Background: this shell holds the front of a paralysed right thigh to a powered upright on the leg's inner side. A strap closes it behind.

Positions are forward and up from the knee axis, and out from the plane between the legs.

- Width inside: 132 mm, for the wearer's thigh and 3 mm of foam on each side. The shape follows a scan.
- Foam: 120 mm tall, glued in. Its middle 88 mm is open round the front; there only a strip 10 mm wide is left on each side.
- Latch: a flat face 44 by 76.5 mm at 67.5 out, centred 28 forward and 147 up.
- Three studs hold it there, at (28, 173), (16, 137) and (40, 137). Each has a 9.8 mm shank with an 8.5 mm grip, and a head 16 by 2 mm.
- Strap pivots: T-nuts with 6.5 mm barrels and 14 mm flanges, at (9, 164) on the outer side and (−16, 164) on the inner.
- Load: 450 N forward, at 105 up and 145 out.
- The skin has no feeling; no edge or head may press on it.
- 20 a year, each to its wearer.

Every thigh differs, so the cuff is printed in PA12 powder, which needs no tool and can follow the scan. The brief gives a width but no scan, so the program draws a plain U, 132 mm wide inside from top to hem. That misses the need, and it stays open: the lead engineer has to supply each wearer's scan or hold the cuff back. Before a cuff is printed, its inner face must be taken from that scan, with 3 mm added for the foam, its edges rounded as here, and the wall kept as thick all round as drawn: 11 mm at the latch, 10.5 mm at the bridges' inner ends, which the sum below needs, and no less than 5 mm at the free side.

It is a U open to the rear, held at one side only. The wall is therefore 11 mm at the latch and thins to 5 mm at the free side. The 11 mm also buries the studs: 8.5 mm of grip and a 2 mm head leave 0.5 mm under the cuff's inner face. The T-nut flanges are sunk in the same way.

On the skin side, the edges of the cuff and its window have a 2 mm radius. Square ones would bear on bare skin, as at the front the cuff runs over 30 mm past the brief's foam at top and hem.

That foam still puts the skin at risk. Its opening leaves two stud heads bare and about half of the third, and the inner T-nut lies behind the foam. The foam's designer is therefore asked to cover the whole inner face, heads and bores included: 189 mm tall at the front instead of 120, out to every edge, and open only at the window. Without that foam the cuff must not be worn.

A window in the front saves mass and leaves two bridges. If the lower one took the whole load alone, it would see about 450 × 63 = 28 N m on a section 57 × 10.5 mm. That is 27 MPa, below the 45 MPa or so at which PA12 yields.

A flat saddle, as large as the latch face, steadies the cuff on it. A raised rim runs behind and under the window.

CAD program (CadQuery, mm):

```python
"""Right thigh cuff."""

from math import acos, cos, hypot, radians, sin, tan
import cadquery as cq

OUTER = 60
SKIN_T = 1.5
LATCH_BASE = (44, -38, 38.5)
LATCH_T = 6
LATCH_STUDS = [(0, 26), (-12, -10), (12, -10)]
LATCH_STUD = 10
STUD_FLANGE = (16, 2)
STUD_GRIP = 8.5
CUFF_PLAY = 0.2
CUFF_T = 5
CUFF_ROOT_T = 11
CUFF_EDGE = 2  # radius of the edges on the skin's side
THIGH_CUFF_TOP, THIGH_CUFF_HEM = [(110, 279), (55, 257, 150), (1, 226, 35)], [(60, 84, 150), (110, 70)]
CUFF = dict(seat=OUTER + SKIN_T, latch=(28, 147), centre=(15, 165), radius=74, lean=4.4, flare=8, pivot=(9, 164), inner_pivot=25,
            outer=[*THIGH_CUFF_TOP, (-3, 165, 200), (8, 102, 25), *THIGH_CUFF_HEM],
            inner=[*THIGH_CUFF_TOP, (-1, 186, 10), (-26, 176, 10), (-26, 150, 10), (2, 140, 10), (5, 103, 15), *THIGH_CUFF_HEM],
            window=[(110, 194), (52, 200, 8), (54, 143, 8), (110, 117)])
TEE_FLANGE, TEE_BARREL = (14, 1), (6.5, 6)
STRAP_T = 2.5


def moved(points, to):
    return [(to[0] + x, to[1] + y, *rest) for x, y, *rest in points]


def slab(points, z0, z1):
    """A plate through corners (x, y, radius), the first and the last of them sharp (x, y)."""
    sketch = cq.Workplane("XY", origin=(0, 0, z0)).moveTo(*points[0])
    for before, here, after in zip(points, points[1:], points[2:]):
        p, r = cq.Vector(*here[:2]), here[2]
        a, b = (cq.Vector(*before[:2]) - p).normalized(), (cq.Vector(*after[:2]) - p).normalized()
        half = acos(a.dot(b)) / 2
        start, end = p + a * (r / tan(half)), p + b * (r / tan(half))
        middle = p + (a + b).normalized() * (r / sin(half) - r)
        sketch = sketch.lineTo(start.x, start.y).threePointArc((middle.x, middle.y), (end.x, end.y))
    return sketch.lineTo(*points[-1]).close().extrude(z1 - z0)


def bosses(points, d, z0, z1):
    return cq.Workplane("XY", origin=(0, 0, min(z0, z1))).pushPoints(points).circle(d / 2).extrude(abs(z1 - z0))


# z of the cuff's two outer faces
near = CUFF["seat"] + LATCH_T + CUFF_PLAY
far = near + 2 * CUFF["radius"]
r = CUFF["radius"]

# The middle of the cuff, seen along the limb: x forward, y outward
lean = radians(CUFF["lean"])
axis = cq.Plane(origin=(*CUFF["centre"], (near + far) / 2), xDir=(cos(lean), sin(lean), 0), normal=(sin(lean), -cos(lean), 0))

# Radius of the cuff's inside, and how far outward of the middle its centre lies
inside, shift = r - (CUFF_ROOT_T + CUFF_T) / 2, (CUFF_ROOT_T - CUFF_T) / 2


def trough(outside, inside, shift=0):
    """A long U along the limb, open toward the back."""
    return (
        cq.Workplane(axis)
        .moveTo(-100, -outside)
        .lineTo(0, -outside)
        .threePointArc((outside, 0), (0, outside))
        .lineTo(-100, outside)
        .lineTo(-100, shift + inside)
        .lineTo(0, shift + inside)
        .threePointArc((inside, shift), (0, shift - inside))
        .lineTo(-100, shift - inside)
        .close()
        .extrude(150, both=True)
    )


def skin_edge(edge):
    """Whether it is round the cuff's inner face or its window, and not one of the two where its flats run smoothly into its round."""
    p = axis.toLocalCoords(edge.positionAt(0.5))
    return abs(p.x) > 0.01 and hypot(max(p.x, 0), p.y - shift) < inside + 0.01


sides = slab(CUFF["inner"], 0, near + r).union(slab(CUFF["outer"], near + r, far + 5))

# lies flat on the whole latch base
width, back, front = LATCH_BASE
saddle = (
    cq.Workplane("XY", origin=(CUFF["latch"][0] - width / 2, CUFF["latch"][1] + back, near))
    .box(width, front - back, r, centered=False)
    .edges("|Z")
    .fillet(6)
    .intersect(trough(r + 20, inside, shift))
)

# a raised rim behind and under the window
window, flare = CUFF["window"], CUFF["flare"]
rim = trough(r + 1.5, r - 1).intersect(
    slab(moved(window[:2], (-flare, -1)) + moved(window[2:], (-flare, -5)), near + 15, far + 5)
)

piece = (
    rim.union(trough(r, inside, shift))
    .union(saddle)
    .intersect(sides)
    .cut(slab(window, 0, far + 5))
)
piece = piece.edges().filter(skin_edge).fillet(CUFF_EDGE)  # before the bores, which the foam has to cover

studs = moved(LATCH_STUDS, CUFF["latch"])
piece = piece.cut(bosses(studs, LATCH_STUD, 0, near + r))
piece = piece.cut(bosses(studs, STUD_FLANGE[0] + 0.4, near + STUD_GRIP, near + r))

strap_pivots = moved([(-CUFF["inner_pivot"], 0), (0, 0)], CUFF["pivot"])
for pivot, face, way in zip(strap_pivots, (near, far), (1, -1)):
    piece = piece.cut(bosses([pivot], TEE_BARREL[0] + 0.2, face - way, near + r))
    piece = piece.cut(bosses([pivot], TEE_FLANGE[0] + 0.4, face + way * (TEE_BARREL[1] - STRAP_T), near + r))

result = piece
```
